- Purpose: give a travelling bridge's shock absorber a firm face to hit on the frame's end beam.
- Datum: the beam's inner face, and its lower edge.
- Beam: 150 mm square tube, 5 mm wall; its face is flat from 10 to 140 mm up.
- Absorber: axis 115 mm up, square to the face, with a round cap of 22 mm. At the end of normal travel the cap is 55 mm from the beam, and it should have 40 mm of free run before it strikes.
- Blow: 94 J over 25 mm of stroke, about 5 kN, only when control fails.
- Dusty shed.
- 120 a year, two on each machine.

Hitting the beam directly would put 5 kN on a 22 mm spot of a 5 mm wall. A block of S235 spreads the blow.

The thickness follows from the travel: 55 mm less 40 mm of free run leaves 15 mm, which is also thick enough not to bend under the cap. At 40 mm square it leaves 9 mm round the cap for misalignment. Its upper edge is then 135 mm up the beam, so it still sits on the flat with 5 mm left for the weld.

It is laser-cut from plate, with 3 mm corners so that the weld can run round without a stop. It has no holes, since the weld alone holds it.

The part in CadQuery (millimetres):

```python
"""Strike pad. Its back lies on z = 0, against the beam's inner face; the origin is on the absorber's axis, 115 above the beam's lower edge."""

import cadquery as cq

# a plate about the origin, on z = 0, with its corner radius
w, h, t, r = 40, 40, 15, 3

result = cq.Workplane("XY").rect(w, h).extrude(t).edges("|Z").fillet(r)
```
